Design the frame inside a prosthetic hand; 120 are needed a year. Distances run forward from the wrist plate's face on the wrist's axis; across, the thumb's side is positive.

The wrist plate offers three M3 screws on a 9 mm radius, at 25, -65 and -155 degrees from the back toward the thumb, and two 2.5 mm dowels at 9 mm up and across, diagonally. Four finger blocks, 12 mm wide, sit at +21, +1, -19 and -39 mm with M3 threads 72.7, 69.2, 65.7 and 62.2 mm forward; their flat backs lie 1 mm to the palm's side. The thumb's drive bolts up to a face 7.3 mm to the back by two M2.5 threads 41 mm forward, at -7.5 and -19, with a dowel midway; it ends 56 mm forward. The thumb's base, 14 mm in radius, turns about a line 9.75 mm palmward at +15. A circuit board, 34 x 42 mm, lies above, its underside 11.5 mm to the back, on three M2 screws: 22 mm forward at +12.5, and 49 mm forward at +12.5 and -22.5. Three M2.5 screws hold the hand's covers through the frame, 63 mm forward at +11, 54.6 mm at -30.5 and 12 mm at -13. The wrist's lead comes out on the axis and rises to the board. Leaning applies 223 N toward the back, 68 mm forward at -8. A load hung in the bent fingers pulls forward with 223 N, up to 41 mm to the palm's side.

Leaning bends the frame like a bracket: 223 x 62 mm = 13.8 Nm at the foot. I mill it from 7075-T6, since 120 a year do not repay a die.

A 2.7 mm plate leaves room for the thumb's drive below and the board above. The window for the wrist's lead leaves about 16 mm of its width at the foot. Alone that would bear about 680 MPa and yield, so a 4 mm rib runs under the line of load into a 6 mm thick foot. Where the rib stops, 6.9 Nm remain, about 105 MPa if the whole plate shared it. A load hung in the fingers bends the plate harder there: 223 x 49.7 mm = 11.1 Nm, about 170 MPa shared alike. A cross head 21.5 mm wide spreads the load there. The local peak is higher, and its life under repeated leaning and hanging needs a test.

The front becomes a 5.5 mm bar with a shallow pocket for each finger block, so that one screw holds a block and the pocket keeps it from turning. A wall and a dowel place the thumb's drive. The foot is hollowed for the thumb's base, and 4.2 mm holes pass the motors' plugs.

The model, in CadQuery:

```python
"""The hand's frame. The origin lies on the wrist's axis at the wrist plate's face. X runs toward the elbow, so forward is -X; Y points to the hand's back, Z to the thumb's side.
Two dowels locate its foot; a wall and a third dowel locate the thumb's drive."""

import math
import cadquery as cq

CENTRES = 11.05
PLAY = 0.05
LEAD_IN = 0.3
PRESS = 0.02
PILOT_FIT = 0.01
FINGER_W = 12
TUBE_BACK = CENTRES + 6
CORNER_R = 2
BLOCK_END = -19
BLOCK_BACK = 4
BLOCK_SCREW = -15.3
INDEX_X, INDEX_Z, KNUCKLE_Y, FINGER_PITCH, STAGGER = -88, 21, -5, 20, 3.5
KNUCKLES = [(INDEX_X + k * STAGGER, INDEX_Z - k * FINGER_PITCH) for k in range(4)]
PLATE_PALM, PLATE_BACK = 7.3, 10
SWING_X, SWING_Y, SWING_Z = -50, PLATE_PALM - TUBE_BACK, 15
LUG_SCREWS = (22.5, 34)
LUG_SCREW_Z = 9
DOWEL_D = 2.5
DOWEL_SEAT = 3.5
FOOT_DOWEL = 9
BOOT_R = 14
BAR_FRONT, BAR_PALM, BAR_BACK, BAR_POCKET, BAR_ULNAR, BAR_RADIAL = -12.2, -2.5, 3, -18.5, -44, 26.5
FOOT_T, FOOT_HALF, FOOT_BORE = 6, 12, 9
BASE_SCREW_R, BASE_SCREW_ANGLES = 9, (25, -65, -155)
LEAD_WAY, GROMMET_D, PLATE_WAY_X, PLATE_WAY_Z = -15.3, 4.2, (-43, -37.5, -32), -30.3  # a two-pole plug passes the holes
RIB_END, RIB_Z, RIB_ROOT_R = -37, (-9.4, -5.4), 2.1
RIB_HEAD_T, RIB_HEAD_Z, RIB_HEAD_R = 4.5, (-20, 1.5), 2  # a cross head spreads the rib's load over the plate
CHASSIS_WINDOW, WINDOW_R = (-15.5, -6.5, -5, 5), 2.8  # the wrist's lead passes here
BASE_TAP = (7.7, 8.6)
HAND_BOARD_AT = (-35.5, 11.5, -5)
HAND_BOARD_HOLES = ((-13.5, 17.5), (13.5, -17.5), (13.5, 17.5))
COVER_SCREWS = ((-63, 11, BAR_PALM), (-54.6, -30.5, BAR_PALM), (-12, -13, PLATE_PALM))


def polar(radius, angle):
    return radius * math.cos(math.radians(angle)), radius * math.sin(math.radians(angle))


def outline(corners):
    """A sketch through corners (x, y), or (x, y, radius) where they are rounded."""
    points = [c[:2] for c in corners]
    sketch = cq.Sketch().polygon([*points, points[0]])
    for x, y, radius in (c for c in corners if len(c) > 2):
        sketch = sketch.reset().vertices(cq.selectors.NearestToPointSelector((x, y, 0))).fillet(radius)
    return sketch.reset()


def oblong(x0, x1, y0, y1, radius):
    return outline([(x, y, radius) for x, y in ((x0, y0), (x1, y0), (x1, y1), (x0, y1))])


def hole(origin, way, *steps, lead_in=0, point=0):
    """The cutter for a hole down from a face that looks along way, in steps (diameter, depth), with a 45 degree mouth and the point of a drill of that diameter."""
    tops = [0, *(depth for _, depth in steps)]
    wall = [p for (d, depth), top in zip(steps, tops) for p in ((d / 2, -top), (d / 2, -depth))]
    mouth = steps[0][0] / 2 + lead_in
    wall[:1] = [(mouth, 1), (mouth, 0), (wall[0][0], -lead_in)] if lead_in else [(mouth, 1)]
    floor = (0, -tops[-1] - (point / 2) / math.tan(math.radians(59)))
    cutter = cq.Workplane("XZ").polyline([(0, 1), *wall, floor]).close().revolve(360, (0, 0, 0), (0, 1, 0))
    return cutter.val().moved(cq.Plane(origin, normal=way).location)


def tapped(origin, way, d, depth, drilled):
    """A blind thread, and the core hole that runs on below it."""
    return hole(origin, way, (d, depth), (d - THREAD_PITCH[d], drilled), point=d - THREAD_PITCH[d])


def plan(y):
    """The plane of the palm at height y, with X and Z as its axes. Its normal points to the palm, -Y."""
    return cq.Workplane("XZ", origin=(0, y, 0))


def knuckle_line(along, z):
    """X of the slanted row of knuckles at z, moved toward the fingertips by along."""
    return INDEX_X - along + (INDEX_Z - z) * STAGGER / FINGER_PITCH


THREAD_PITCH = {1.6: 0.35, 2: 0.4, 2.5: 0.45, 3: 0.5, 4: 0.7}
CLEARANCE = {2: 2.4, 2.5: 2.9, 3: 3.4, 4: 4.5, 5: 5.5}
UP = (0, 1, 0)
LUG_DOWEL = sum(LUG_SCREWS) / 2


def dowel_hole(origin, way, fit):
    return hole(origin, way, (DOWEL_D + fit, DOWEL_SEAT), lead_in=LEAD_IN, point=DOWEL_D + fit)


HAND_BOARD_SCREWS = [(HAND_BOARD_AT[0] - x, HAND_BOARD_AT[2] + y) for x, y in HAND_BOARD_HOLES]
SWING_SCREWS = [(SWING_X + LUG_SCREW_Z, SWING_Z - x) for x in LUG_SCREWS]
BLOCK_SCREWS = [(x - BLOCK_SCREW, z) for x, z in KNUCKLES]
LEAD_WAYS = [(knuckle_line(LEAD_WAY, z - FINGER_PITCH / 2), z - FINGER_PITCH / 2) for _, z in KNUCKLES[:3]]
PLATE_WAYS = [(x, PLATE_WAY_Z) for x in PLATE_WAY_X]
BASE_SCREWS = [polar(BASE_SCREW_R, a) for a in BASE_SCREW_ANGLES]
BASE_DOWELS, SWING_DOWEL = [(side * FOOT_DOWEL, side * FOOT_DOWEL) for side in (-1, 1)], (SWING_X + LUG_SCREW_Z, SWING_Z - LUG_DOWEL)
SUNK_HEAD = {2.5: 5.6, 3: 6.72}

wall, seat = SWING_X - FINGER_W / 2 - PILOT_FIT, KNUCKLE_Y + BLOCK_BACK
front = [(knuckle_line(BAR_FRONT, z), z) for z in (BAR_RADIAL, BAR_ULNAR)]
edge = [(0, -FOOT_HALF), (0, FOOT_HALF), (-8, FOOT_HALF, 5), (-30, 21, 10), (wall, 22, 5), (wall - 5, BAR_RADIAL, 3), *front, (-52, BAR_ULNAR, 3), (-49, -36.5, 4), (-33, -36, 8), (-11, -18.5, 5), (-FOOT_T - 1, -FOOT_HALF, 3)]
palm_room = outline([(wall, 40), (wall, -26.5, 2), (-50.5, -26.5, 2), (-50.5, -50), (5, -50), (5, 40)])
back_room = outline([(knuckle_line(BAR_POCKET, 40), 40), (-100, 40), (-100, -50), (knuckle_line(BAR_POCKET, -50), -50)])
part = (
    plan(BAR_PALM).placeSketch(outline(edge)).extrude(BAR_PALM - PLATE_BACK)
    .cut(plan(PLATE_PALM).placeSketch(palm_room).extrude(20))
    .cut(plan(BAR_BACK).placeSketch(back_room).extrude(-20))
)

# foot on the base plate
part = part.union(cq.Workplane("XY").box(FOOT_T, 2 * FOOT_HALF, 2 * FOOT_HALF).translate((-FOOT_T / 2, 0, 0)))

# rib that takes the hand's bending into the foot
flanks = [[(-FOOT_T, z, RIB_ROOT_R), (RIB_END + RIB_HEAD_T, z, RIB_ROOT_R), (RIB_END + RIB_HEAD_T, tip, RIB_HEAD_R), (RIB_END, tip, RIB_HEAD_R)] for z, tip in zip(RIB_Z, RIB_HEAD_Z)]
rib = [(-1, RIB_Z[1] + RIB_ROOT_R + 1), (-FOOT_T, RIB_Z[1] + RIB_ROOT_R + 1), *flanks[1], *flanks[0][::-1], (-FOOT_T, -FOOT_HALF), (-1, -FOOT_HALF)]
part = part.union(plan(BAR_PALM).placeSketch(outline(rib)).extrude(BAR_PALM - PLATE_PALM))

# for the wrist's lead and the thumb's base
room = (
    cq.Sketch()
    .circle(FOOT_BORE / 2)
    .push([(SWING_Y, SWING_Z)])
    .circle(BOOT_R + 0.5)
    .reset()
    .clean()
    .vertices(cq.selectors.BoxSelector((-FOOT_BORE, 0.1, -1), (FOOT_BORE, FOOT_BORE, 1)))
    .fillet(1)
    .reset()
)
part = part.cut(cq.Workplane("YZ").placeSketch(room).extrude(-FOOT_T))

for x, z in KNUCKLES:  # a seat for each knuckle block
    pocket = oblong(x, x - BLOCK_END + CORNER_R, z - FINGER_W / 2 - PLAY, z + FINGER_W / 2 + PLAY, CORNER_R)
    part = part.cut(plan(seat).placeSketch(pocket).extrude(5))
part = part.cut(plan(PLATE_PALM).placeSketch(oblong(*CHASSIS_WINDOW, WINDOW_R)).extrude(-5))

part = part.union(plan(PLATE_BACK).pushPoints(HAND_BOARD_SCREWS).circle(5 / 2).extrude(PLATE_BACK - HAND_BOARD_AT[1]))
for x, z in HAND_BOARD_SCREWS:
    part = part.cut(hole((x, HAND_BOARD_AT[1], z), UP, (2, 5)))
for d, spots in ((CLEARANCE[3], BLOCK_SCREWS), (GROMMET_D, LEAD_WAYS + PLATE_WAYS), (CLEARANCE[2.5], COVER_SCREWS)):
    for x, z, *_ in spots:
        part = part.cut(hole((x, PLATE_BACK, z), UP, (d, 15)))
for x, z in SWING_SCREWS:
    part = part.cut(hole((x, PLATE_BACK, z), UP, (CLEARANCE[2.5], 4), lead_in=(SUNK_HEAD[2.5] - CLEARANCE[2.5]) / 2))
for y, z in BASE_SCREWS:
    part = part.cut(tapped((0, y, z), (1, 0, 0), 3, *BASE_TAP))
for y, z in BASE_DOWELS:
    part = part.cut(dowel_hole((0, y, z), (1, 0, 0), PRESS))
part = part.cut(hole((SWING_DOWEL[0], PLATE_PALM, SWING_DOWEL[1]), (0, -1, 0), (DOWEL_D + PRESS, 4), lead_in=LEAD_IN))

result = part
```
